The drive of a press actuator needs a common base: gearbox and motor on one side, the press housing on the other, a belt underneath. The datum is its top face and the screw's axis; x points to the motor.

Neighbours
- Housing plate: spigot 145.92 mm across and 3 long, sliding 3 mm either way along x; held by M10 x 35 at x, y = ±86, through 19 mm.
- Tension bar, 17 mm thick: M10 x 35 at x = 126, y = ±86.
- Gearbox at x = 219.47: pilot 109.96 mm across; flange 123 mm square and 11 thick, seated 8 mm below the datum; four M8 x 25 on a 145 mm circle, at 45°.
- Sheet cover below: M5 screws 11 mm under the datum, at x = -56 and 256 on both long sides and mid-width at both ends.

Loads: 2.7 kN of belt pull between the shafts and 29 kg of drive with its pulley; no pressing force. Room: 450 x 230 mm. 80 a year.

Belt alignment depends on two seats that stand square and in line, so both are milled from one zero in one plate. C45 bright flat bar, 412 x 212 x 22 mm, needs little work on its faces.

The housing's seat is a slot, 152 x 146 mm. It guides the spigot closely across the belt and gives it 3 mm either way along it. The gearbox's seat is a 110 mm bore. Between the two stay 88 mm of plate, which take the belt's pull.

A pocket 134 x 156 mm, 8 deep, brings the gearbox flange to its height, with 5.5 mm to spare on its narrow sides. Under it 14 mm remain, just the length that an M8 x 25 reaches beyond the 11 mm flange. At full thickness, the M10 screws get 16 to 18 mm of thread.

The cover's six M5 threads are drilled into the edges at half thickness, 13 mm deep, so the cover needs no flange of its own.

The model, in FreeCAD:

```python
"""Base plate. Here z = 0 is the underside; the brief's datum, the top face, lies at z = 22."""

import math
import FreeCAD as App
import Part
from FreeCAD import Vector

PITCH = {2: 0.4, 4: 0.7, 5: 0.8, 6: 1, 8: 1.25, 10: 1.5, 24: 3}
TAP_DRILL = {2: 1.6, 4: 3.3, 5: 4.2, 6: 5, 8: 6.8, 10: 8.5, 24: 21}
DRILL_POINT, RUN_OUT = 140, 3  # blind holes are drilled three pitches past the thread
MOTOR_X = 219.47  # centre distance of the stock belt
BASE_W, BASE_L, BASE_T, BASE_CORNER = 212, 412, 22, 2
BASE_X0 = -BASE_W / 2
BASE_X1 = BASE_L - BASE_W / 2
COVER_SCREW_X = (-56, 256)
COVER_TAP = 13
COVER_SCREWS = [(x, side * BASE_W / 2, side * 90) for x in COVER_SCREW_X for side in (-1, 1)] + [(BASE_X0, 0, 180), (BASE_X1, 0, 0)]
POCKET_L, POCKET_W, POCKET_DEEP, POCKET_R = 134, 156, 8, 10
PLATE_SCREW = 86
PLATE_SCREWS = [(sx * PLATE_SCREW, sy * PLATE_SCREW) for sx, sy in ((1, 1), (-1, 1), (-1, -1), (1, -1))]
TENSION_TRAVEL = 6  # the housing plate slides this far on the base plate
PLATE_SPIGOT_D = 146
BAR_X = 126
BAR_SCREWS = [(BAR_X, side * PLATE_SCREW) for side in (-1, 1)]
GEARBOX_CIRCLE = 145
GEARBOX_PILOT_D = 110


def tapped(size, depth):
    """A blind tapped hole down from the origin, with its drilled end."""
    drilled = depth + RUN_OUT * PITCH[size]
    point = TAP_DRILL[size] / 2 / math.tan(math.radians(DRILL_POINT / 2))
    down = Vector(0, 0, -1)
    thread = Part.makeCylinder(size / 2, depth, Vector(0, 0, 0), down)
    drill = Part.makeCylinder(TAP_DRILL[size] / 2, drilled - depth, Vector(0, 0, -depth), down)
    tip = Part.makeCone(TAP_DRILL[size] / 2, 0, point, Vector(0, 0, -drilled), down)
    return thread.multiFuse([drill, tip])


def circle_of(d, count, start=0):
    return [(d / 2 * math.cos(a), d / 2 * math.sin(a)) for a in (math.radians(start + 360 * k / count) for k in range(count))]


def radial(angle, r, z):
    """A place whose own z axis points away from the middle."""
    turn = App.Placement(Vector(0, 0, 0), App.Rotation(Vector(0, 0, 1), angle))
    return turn * App.Placement(Vector(r, 0, z), App.Rotation(Vector(0, 1, 0), 90))


def rounded_block(length, width, height, radius, x, z):
    """A block centred on (x, 0) with its underside at z and its upright edges rounded."""
    block = Part.makeBox(length, width, height, Vector(x - length / 2, -width / 2, z))
    upright = [e for e in block.Edges if e.BoundBox.ZLength > height / 2]
    return block.makeFillet(radius, upright)


def slot(travel, d, height):
    """A slot along x, centred on the origin."""
    c, r = travel / 2, d / 2
    wire = Part.Wire([
        Part.LineSegment(Vector(-c, -r, 0), Vector(c, -r, 0)).toShape(),
        Part.Arc(Vector(c, -r, 0), Vector(c + r, 0, 0), Vector(c, r, 0)).toShape(),
        Part.LineSegment(Vector(c, r, 0), Vector(-c, r, 0)).toShape(),
        Part.Arc(Vector(-c, r, 0), Vector(-c - r, 0, 0), Vector(-c, -r, 0)).toShape(),
    ])
    return Part.Face(wire).extrude(Vector(0, 0, height))


GEARBOX_HOLES = circle_of(GEARBOX_CIRCLE, 4, 45)
BASE_MIDDLE = (BASE_X0 + BASE_X1) / 2
BASE_GEARBOX_HOLES = [(MOTOR_X + x, y) for x, y in GEARBOX_HOLES]

plate = rounded_block(BASE_L, BASE_W, BASE_T, BASE_CORNER, BASE_MIDDLE, 0)
plate = plate.cut(slot(TENSION_TRAVEL, PLATE_SPIGOT_D, BASE_T))  # guides the housing plate's spigot
plate = plate.cut(Part.makeCylinder(GEARBOX_PILOT_D / 2, BASE_T, Vector(MOTOR_X, 0, 0)))
plate = plate.cut(rounded_block(POCKET_L, POCKET_W, POCKET_DEEP, POCKET_R, MOTOR_X, BASE_T - POCKET_DEEP))

holes = [Part.makeCylinder(10 / 2, BASE_T, Vector(x, y, 0)) for x, y in PLATE_SCREWS + BAR_SCREWS]
holes += [Part.makeCylinder(8 / 2, BASE_T, Vector(x, y, 0)) for x, y in BASE_GEARBOX_HOLES]
for x, y, angle in COVER_SCREWS:
    place = App.Placement(Vector(x, y, 0), App.Rotation()) * radial(angle, 0, BASE_T / 2)
    holes.append(tapped(5, COVER_TAP).transformed(place.toMatrix()))

result = plate.cut(holes).removeSplitter()
Part.show(result)
```
